Design the front cover of an indoor towing robot, 300 a year. Lengths run forward from its seam with the side walls, heights from the floor. The walls are 416 mm apart outside, with shoulders of 27 mm radius up to a deck at 290 mm, and a rubber strip on them ends 126 mm up. A lid lies flush in the cover's top: 384 mm wide, reaching 172 mm forward, with a front arc of 220 mm radius and 78 mm corners. A laser scanner stands 212 mm forward, 80 mm square, and looks ahead and sideways at 145 mm height. Green lenses from 166 to 182 mm high wrap both corners, from 102 mm off the middle back to 110 mm forward, then taper to 8 mm high at 72 mm. M5 threads wait in the walls' tabs 30 mm forward, 249 mm up. Two posts 154 mm forward, 62 mm either side of the middle, end 277 mm up; lugs 10 mm thick, glued under the cover's top, are clamped between them and the lid. A bumper face 290 mm forward takes the knocks.

The cover carries no load, but it has to blend a flat lid, rolled steel shoulders and a round nose. Vacuum forming ABS gives that double curvature from one inexpensive tool, which suits 300 a year. The drawn 3 mm is the wall after forming. The tool must form two covers at once, seam to seam, and the router parts them: formed alone, each would need a back wall of another 0.07 m², which would thin it further. Top and walls then come to about 0.21 m² a cover, drawn from 0.10 m² of sheet, so a 3 mm sheet would thin to about 1.4 mm on average. The sheet must be 6 mm, which leaves about 2.9 mm on average and less in the corners. The tool asks for draft, so the wall leans by 1 degree.

In plan the nose is an arc of 330 mm radius with 45 mm corners. The edge round is about 9.5 mm in front and grows to 27 mm at the sides, where it meets the walls' shoulders.

A router cuts the rest. The lid opening leaves a 1 mm gap. Everything below 166 mm is cut away in front, so the scanner's beam at 145 mm passes freely, and the slot ends in an arch at each side. In the middle the slot rises to 188 mm. Notches take the lenses, and two 5.5 mm holes take the side screws. On these alone the cover could tip, so the glued lugs hold its front.

CAD program (build123d, mm):

```python
"""Nose cover. Forward is -x, and the seam with the side walls is at x = -420; z is the height from the floor."""

import functools
import math
from build123d import *

HALF = 208                      # outside of the side walls; the rub strips make it 420
DECK_Z = 290
SHOULDER_R, SHOULDER_ANGLE = 27, 60
SHOULDER_Z = DECK_Z - SHOULDER_R * math.sin(math.radians(SHOULDER_ANGLE))
DECK_HALF = 192
SEAM = 1
NOSE_X, NOSE_R, NOSE_CORNER, NOSE_SEAM_X = -678, 330, 45, -420
LAND = 4                        # flat between the front arc and each corner
TAIL_SEAM_X = 667
SHELL_T, NOSE_DRAFT, DRAFT_Z = 3, 1, 260   # draft for the forming tool
NOSE_FOOT_Z, RIM_DROP, RIM_R = 131, 39, 9
SLOT_Z, ARCH_X, ARCH_END_X = 166, -480, NOSE_SEAM_X - 6
NOTCH_Z, NOTCH_HALF, LOBE_Y = 188, 76, 92
LENS_Z, LENS_Y, LENS_TAPER_X, LENS_END_X = 182, 102, -530, -492
NOSE_SCREW_X, NOSE_SCREW_Z = -450, 249
LID_X, LID_R, LID_CORNER = -592, 220, 78
SCANNER_X = -632
FRONT_BULKHEAD_X, MID_BULKHEAD_X, REAR_BULKHEAD_X = -292, 240, 541   # the frame's cross walls; here the first only places the lid's rear edge
COVER_X = [FRONT_BULKHEAD_X + 22, MID_BULKHEAD_X + 22, REAR_BULKHEAD_X - 22, TAIL_SEAM_X]
CLEAR = {3: 3.4, 4: 4.5, 5: 5.5, 6: 6.6, 8: 9}
UP = (0, 0, 1)


def at(x, y, z, way=UP):
    """A place whose z axis points the given way."""
    return Plane((x, y, z), x_dir=(0, 1, 0) if way[0] else (1, 0, 0), z_dir=way).location


def polar(radius, angle):
    return radius * math.cos(math.radians(angle)), radius * math.sin(math.radians(angle))


def face_of(corners):
    face = Face(Wire.make_polygon([(*corner, 0) for corner in corners]))
    return face if face.normal_at().Z > 0 else -face


def block(x, y, z, mode=Mode.ADD):
    """A box between two values on each axis."""
    with Locations((min(x), min(y), min(z))):
        Box(abs(x[1] - x[0]), abs(y[1] - y[0]), abs(z[1] - z[0]), align=Align.MIN, mode=mode)


def holes(places, d, depth):
    with Locations(*places):
        Cylinder(d / 2, depth, align=(Align.CENTER, Align.CENTER, Align.MAX), mode=Mode.SUBTRACT)


def prism(face, plane, start, end):
    """Extrudes a section that is drawn on the plane, from one offset to another."""
    return Solid.extrude(plane.offset(start) * face, plane.z_dir * (end - start))


def plan(apex, front_r, corner_r, half, rear, inset=0.0):
    """A nose in plan: a wide arc, two round corners and straight sides back to x = rear."""
    angle = math.degrees(math.asin((half - corner_r) / math.hypot(front_r - corner_r, LAND)) - math.atan2(LAND, front_r - corner_r))
    out, along = Vector(polar(1, 180 - angle)), Vector(polar(1, 90 - angle))
    a = Vector(apex + front_r, 0) + out * (front_r - inset)
    b = a + along * LAND
    c = b - out * (corner_r - inset) + Vector(0, corner_r - inset)
    d, flip = Vector(rear, c.Y), lambda v: Vector(v.X, -v.Y)
    edges = [Edge.make_three_point_arc(flip(a), (apex + inset, 0), a), Edge.make_line(d, flip(d))]
    for side in (lambda v: v, flip):
        edges += [Edge.make_line(side(a), side(b)), Edge.make_tangent_arc(side(b), side(along), side(c)), Edge.make_line(side(c), side(d))]
    face = Face(Wire(edges))
    return face if face.normal_at().Z > 0 else -face


def nose_plan(inset, rear=NOSE_SEAM_X):
    return plan(NOSE_X, NOSE_R, NOSE_CORNER, HALF, rear, inset)


def lid_plan(inset, rear=COVER_X[0] - SEAM / 2):
    return plan(LID_X, LID_R, LID_CORNER, DECK_HALF, rear, inset)


NOSE_HUB = Vector(NOSE_SEAM_X + 15, 0)
NOSE_FAN = [0, 9, 18, 25, 30, 34, 37, 40, 43, 46, 49, 53, 58, 64, 71, 78, 84, 90]   # degrees from straight ahead


@functools.cache
def nose_profile(angle):
    """The cover's outside along one ray from NOSE_HUB: foot, top of the wall, middle and end of the rim's round, and the slope's top."""
    ray = Axis(NOSE_HUB, Vector(polar(1, 180 - angle)))
    reach = lambda face: max((p - NOSE_HUB).dot(ray.direction) for edge in face.edges() for p in edge.find_intersection_points(ray))
    outer = [reach(nose_plan((z - DRAFT_Z) * math.tan(math.radians(NOSE_DRAFT)), 0)) for z in (NOSE_FOOT_Z - 12, DRAFT_Z)]
    wall = lambda z: outer[1] + (outer[0] - outer[1]) * (DRAFT_Z - z) / (DRAFT_Z - NOSE_FOOT_Z + 12)
    crest = reach(lid_plan(-SEAM - 1.5, 0))
    gap = outer[1] - crest
    rim_z = DECK_Z - RIM_DROP * (1 - math.exp(-gap / 69))
    radius = RIM_R + (SHOULDER_R - RIM_R) * math.exp((13.5 - gap) / 20)
    corner, foot, top = Vector(wall(rim_z), rim_z), Vector(outer[0], NOSE_FOOT_Z - 12), Vector(crest, DECK_Z)
    down, up = (foot - corner).normalized(), (top - corner).normalized()
    half_angle, between = math.acos(down.dot(up)) / 2, (down + up).normalized()
    tangent = radius / math.tan(half_angle)
    points = [foot, corner + down * tangent, corner + between * (radius / math.sin(half_angle) - radius), corner + up * tangent, top + up * 9]
    return [NOSE_HUB + ray.direction * p.X + Vector(0, 0, p.Y) for p in points], [ray.direction * v.X + Vector(0, 0, v.Y) for v in (-down, -down, up - down, up, up)]


def nose_section(angle, depth):
    """That profile, moved into the shell by depth."""
    points, ways = nose_profile(angle)
    across = [Vector(1, 0, 0) * math.copysign(1, angle) if abs(angle) == 90 else b - a for a, b in zip(nose_profile(max(angle - 0.5, -90))[0], nose_profile(min(angle + 0.5, 90))[0])]
    return [p + side.cross(way).normalized() * depth for p, way, side in zip(points, ways, across)]


def profile_edges(p):
    return [Edge.make_line(p[0], p[1]), Edge.make_three_point_arc(*p[1:4]), Edge.make_line(p[3], p[4])]


@functools.cache
def nose_shell(outer=0.0, inner=SHELL_T):
    """The lofted skin between two depths."""
    wires = []
    for angle in [-a for a in NOSE_FAN[:0:-1]] + NOSE_FAN:
        a, b = nose_section(angle, outer), nose_section(angle, inner)
        wires.append(Wire([*profile_edges(a), Edge.make_line(a[4], b[4]), *profile_edges(b[::-1]), Edge.make_line(b[0], a[0])]))
    return Solid.make_loft(wires)


def lens_side():
    """A nose light from the side: full height round the corner, then tapering to half that height at its end."""
    return [(LENS_END_X, SLOT_Z), (LENS_END_X, SLOT_Z + 8), (LENS_TAPER_X, LENS_Z), (NOSE_X - 10, LENS_Z), (NOSE_X - 10, SLOT_Z)]


with BuildPart() as cover:
    add(nose_shell())
    block((NOSE_X - 10, NOSE_SEAM_X - SEAM), (-250, 250), (NOSE_FOOT_Z, DECK_Z), Mode.INTERSECT)
    add(prism(lid_plan(-SEAM), Plane.XY, SHOULDER_Z, DECK_Z + 5), mode=Mode.SUBTRACT)
    with BuildSketch(Plane.XZ):   # the scanner slot and its arch
        with BuildLine():
            arch = TangentArc((ARCH_X, SLOT_Z), (ARCH_END_X, NOSE_FOOT_Z), tangent=(1, 0))
            Polyline(arch @ 1, (ARCH_END_X, 100), (NOSE_X - 10, 100), (NOSE_X - 10, SLOT_Z), arch @ 0)
        make_face()
    extrude(amount=250, both=True, mode=Mode.SUBTRACT)
    for start, end in ((LENS_Y, 250), (-250, -LENS_Y)):
        add(prism(face_of(lens_side()), Plane.XZ, start, end), mode=Mode.SUBTRACT)
    notch = [(-LOBE_Y, SLOT_Z), (-NOTCH_HALF, NOTCH_Z), (NOTCH_HALF, NOTCH_Z), (LOBE_Y, SLOT_Z), (0, SLOT_Z - 5)]
    add(prism(face_of(notch), Plane.YZ, NOSE_X - 10, SCANNER_X), mode=Mode.SUBTRACT)
    holes([at(NOSE_SCREW_X, s * (HALF + 2), NOSE_SCREW_Z, (0, s, 0)) for s in (-1, 1)], CLEAR[5], 8)

result = cover.part
```
